Power and data reach a twist-on outdoor camera through this disc, on which nine spring pins of the mount press. One pin stands on the axis and eight at radii from 1.63 to 9.20 mm in steps of 1.08 mm; the eight slide through 45° each time the camera is fitted, and together the pins carry 5 V at up to 1 A, with two pins for each pole. The disc is bonded into a 29.0 mm seat, 1.1 mm deep, over an 18 mm opening for the leads, must keep water out of the housing and not stand proud of the seat's rim, and is needed 200,000 times a year.

Pins that slide round an axis want concentric tracks, and a circuit board gives these cheaply with its connections on the back. The disc is FR4, 28.8 mm across and 0.8 mm thick, which leaves 0.1 mm all round for the bond.

Eight rings, each 0.7 mm wide, lie centred on the pins' radii round a 1.8 mm pad. A pin's point may be 0.35 mm off and still touch its ring. The gaps are 0.38 mm. The copper stands 0.04 mm above the board, which leaves it 0.26 mm under the rim. A 1.0 mm board would leave only 0.06 mm, but such thin boards commonly vary by ±0.1 mm, and a 1.1 mm one would put its copper 0.04 mm proud of the rim. The 0.8 mm board leaves 0.16 mm even when it comes 0.9 mm thick: enough for a seat moulded 0.1 mm shallow and a 0.05 mm film of glue. The pins must then reach 0.46 mm under the rim, where a 0.7 mm disc in a seat 0.1 mm too deep would put its copper.

The copper is finished in immersion gold over nickel against corrosion. That gold is thin, so its wear under the sliding pins must be tested. Forty 0.3 mm vias lie in eight groups at radius 11.2 mm, all plugged, since an open via would let water in behind the disc. They can serve only the outermost ring, which shuts in the other seven and the pad. Each of those eight contacts therefore has a 0.3 mm via in its own copper, filled with resin and plated over flat, so that the pins slide across it and no water passes. A small metal mark near the rim shows how the disc is turned.

The model, in FreeCAD:

```python
"""Contact disc."""

import math

import FreeCAD as App
import Part
from FreeCAD import Vector

INDEX = (2.4, 0.9)
TWIST = 45  # the lock's turn, from the index mark to the top of the camera
DISC_R = 14.4
COPPER_T = 0.04
MARK_R = 12.1
RINGS, RINGS_D, RING_W, CENTRE_PAD_R = 8, 19.1, 0.7, 0.9
VIA_GROUPS, VIAS, VIA_STEP, VIA_R, VIA_D = 8, 5, 3.1, 11.2, 0.3
BOARD_T = 0.8  # even a board 0.1 mm thicker stays under the rim of the 1.1 mm seat
INDEX_ANGLE = 90 + TWIST
RING_PITCH = (RINGS_D / 2 - CENTRE_PAD_R) / RINGS
RING_RADII = [CENTRE_PAD_R + RING_PITCH * (i + 1) - RING_W / 2 for i in range(RINGS)]
VIA_ANGLES = [360 / VIA_GROUPS * i + VIA_STEP * (k - VIAS // 2) for i in range(VIA_GROUPS) for k in range(VIAS)]


def polar(r, angle, z):
    return Vector(r * math.cos(math.radians(angle)), r * math.sin(math.radians(angle)), z)


def slot(length, width):
    x, r = (length - width) / 2, width / 2
    outline = [
        Part.LineSegment(Vector(-x, -r, 0), Vector(x, -r, 0)),
        Part.Arc(Vector(x, -r, 0), Vector(x + r, 0, 0), Vector(x, r, 0)),
        Part.LineSegment(Vector(x, r, 0), Vector(-x, r, 0)),
        Part.Arc(Vector(-x, r, 0), Vector(-x - r, 0, 0), Vector(-x, -r, 0)),
    ]
    return Part.Face(Part.Wire([g.toShape() for g in outline]))


copper_z = BOARD_T - COPPER_T

# dimples of the plugged vias
dimples = [Part.makeCylinder(VIA_D / 2, 2 * COPPER_T, polar(VIA_R, a, copper_z)) for a in VIA_ANGLES]
disc = Part.makeCylinder(DISC_R, BOARD_T).cut(dimples)

# the pad and the seven inner rings each have a via in their copper, filled and plated over flat, so it leaves no dimple
copper = []
for r in RING_RADII:
    outer = Part.makeCylinder(r + RING_W / 2, 2 * COPPER_T, Vector(0, 0, copper_z))
    inner = Part.makeCylinder(r - RING_W / 2, 2 * COPPER_T, Vector(0, 0, copper_z))
    copper.append(outer.cut(inner))
copper.append(Part.makeCylinder(CENTRE_PAD_R, 2 * COPPER_T, Vector(0, 0, copper_z)))

mark = slot(*INDEX).extrude(Vector(0, 0, 2 * COPPER_T))
mark.Placement = App.Placement(polar(MARK_R, INDEX_ANGLE, copper_z), App.Rotation(Vector(0, 0, 1), INDEX_ANGLE))
copper.append(mark)

result = disc.multiFuse(copper).removeSplitter()
Part.show(result)
```
